A robot vacuum's dust bin lifts out of a close well in the robot's top. This part closes the bin and is what the owner grips, so the full bin, about 3 N, hangs from it.

Datum: the bin's rim at z 0; robot centreline x; y backward.
- Bin outside: x ±96, y 24 to 72, with a bay x ±40 back to y 84. Walls 1.6 mm.
- Four beads on the bin, at x ±66, front and back: 10 mm wide, 0.9 mm proud, ending 14 mm below the rim.
- The well leaves recesses there, 17 mm wide, 3.4 mm out from the bin, 20 mm deep.
- A filter in the rear bay reaches to 2.7 mm below the rim.
- The robot's cover lies 4 mm above the rim.
- Emptying puts about 6 kPa of suction in the bin.
- The owner should see how full it is.
- 50,000 a year.

With 4 mm above the rim there is no room for a handle, so the grip goes downward. Two pockets, 22 × 26 mm and 10.6 mm deep, leave a 16 mm bridge between them to pinch.

The plate is 1.6 mm of clear ABS. Suction presses it on to the rim: over the deepest span, 60 mm, 6 kPa makes 2.7 N mm per mm, or 6 MPa.

Lifting pulls the other way, so four hooks reach down outside the bin and catch under its beads. Their catching faces are square and can't slip off under load. Snapping on bends each by 0.8 mm over 14.2 mm, a strain of about 0.8% at the 1.4 mm root. A window above each barb lets the mould form it without a slide. The barbs' faces lie 14.2 mm below the rim, 0.2 mm under the beads' ends: with no play, a bead moulded 0.1 mm too long would keep its barb from snapping under it. The hooks' tips reach 18.7 mm down in the 20 mm recesses.

A lip 1.3 mm thick and 2.5 mm deep fits inside the walls with 0.1 mm of play. It centres the lid and stops just above the filter.

CAD program (FreeCAD, mm):

```python
"""Bin lid."""

import math

import FreeCAD as App
import Part
from FreeCAD import Vector

DRAFT = 0.5
BIN_HALF = 96
BIN_Y = (24, 72)
FILTER_HALF = 40
FILTER_Y = 84
BIN_HOOKS, BIN_HOOK_L = (-66, 66), 14
HOOK_NECK = -BIN_HOOK_L - 0.2  # the barbs' faces, with play under the bin's beads

SIDES = (1, -1)  # the robot's left, and its right


def plan(*corners):
    """An outline through (x, y) or (x, y, corner radius)."""
    points, stops = [Vector(c[0], c[1], 0) for c in corners], []
    for k, (corner, p) in enumerate(zip(corners, points)):
        back = (points[k - 1] - p).normalize()
        ahead = (points[(k + 1) % len(points)] - p).normalize()
        r, half = (corner[2] if len(corner) > 2 else 0), back.getAngle(ahead) / 2
        if r:
            reach = r / math.tan(half)
            middle = (back + ahead).normalize() * (r / math.sin(half) - r)
            stops.append((p + back * reach, p + middle, p + ahead * reach))
        else:
            stops.append((p,))
    edges = []
    for stop, following in zip(stops, stops[1:] + stops[:1]):
        if len(stop) == 3:
            edges.append(Part.Arc(*stop).toShape())
        if (following[0] - stop[-1]).Length > 1e-6:
            edges.append(Part.LineSegment(stop[-1], following[0]).toShape())
    return Part.Wire(edges)


def rect(x0, x1, y0, y1, r=0):
    return plan((x0, y0, r), (x1, y0, r), (x1, y1, r), (x0, y1, r))


def both(*corners):
    """The corners of one half, then those of its mirror image."""
    return plan(*corners, *[(-c[0], *c[1:]) for c in corners[::-1]])


def prism(outline, z0, z1):
    """The outline, laid at z0 and extruded to z1."""
    return Part.Face(outline).translated(Vector(0, 0, z0)).extrude(Vector(0, 0, z1 - z0))


def block(x0, x1, y0, y1, z0, z1, draft=DRAFT, r=0):
    """A block from z0 to z1. It narrows on the way by its draft."""
    d = abs(z1 - z0) * math.tan(math.radians(draft))
    start = rect(x0, x1, y0, y1, r).translated(Vector(0, 0, z0))
    end = rect(x0 + d, x1 - d, y0 + d, y1 - d, r - d if r else 0).translated(Vector(0, 0, z1))
    return Part.makeLoft([start, end], True, True)


def catch(x, width, face, way, root, neck, tip, thick, barb):
    """A hook: it stands outside the face, and its barb, from the neck on, has a lead-in and a square back."""
    corners = [(0, root), (thick, root), (thick - 0.35, tip), (0.15, tip), (0, neck - 2.4), (-barb, neck - 0.5),
               (-barb, neck), (0, neck)]
    points = [Vector(x - width / 2, face + way * out, z) for out, z in corners]
    return Part.Face(Part.makePolygon(points + points[:1])).extrude(Vector(width, 0, 0))


def bin_plan(out=0.0):
    return both((BIN_HALF + out, BIN_Y[0] - out, 5 + out), (BIN_HALF + out, BIN_Y[1] + out, 5 + out), (FILTER_HALF + out, BIN_Y[1] + out),
                (FILTER_HALF + out, FILTER_Y + out, 3 + out))


def bin_hooks(width, inner, outer):
    """Where the bin lid's four hooks lie (x0, x1, y0, y1), so far outside the bin's front and back."""
    return [(x - width / 2, x + width / 2, *sorted((y + way * inner, y + way * outer)))
            for x in BIN_HOOKS for y, way in zip(BIN_Y, (-1, 1))]


grips = [(s * 19, 46) for s in SIDES]


def grip_blocks(w, h, z0, z1, r):
    return [block(x - w / 2, x + w / 2, y - h / 2, y + h / 2, z0, z1, r=r) for x, y in grips]


lid = prism(bin_plan(), 0, 1.6)
lid = lid.multiFuse([prism(rect(*place), 0, 1.6) for place in bin_hooks(16, -1, 2.8)]).removeSplitter()
rim = prism(bin_plan(-1.7), 0, -2.5).cut(prism(bin_plan(-3), 0, -2.5))
lid = lid.fuse(rim).removeSplitter()

# hooks, by which the lid carries the bin; each barb lies under a window
hooks = []
for x in BIN_HOOKS:
    for y, way in zip(BIN_Y, (-1, 1)):
        hook = catch(x, 12, y + way, way, 0, HOOK_NECK, HOOK_NECK - 4.5, 1.7, 0.9)
        hooks.append(hook.common(block(x - 5, x + 5, y - 5, y + 5, 0, -20)))
lid = lid.multiFuse(hooks).removeSplitter()
for place in bin_hooks(11, -0.3, 1.35):
    lid = lid.cut(block(*place, 1.6, HOOK_NECK, 1))

# finger pockets
lid = lid.multiFuse(grip_blocks(25, 29, 0, -10.6, 8)).removeSplitter()
for pocket in grip_blocks(22, 26, 1.6, -9, 6.5):
    lid = lid.cut(pocket)

result = lid.removeSplitter()
Part.show(result)
```
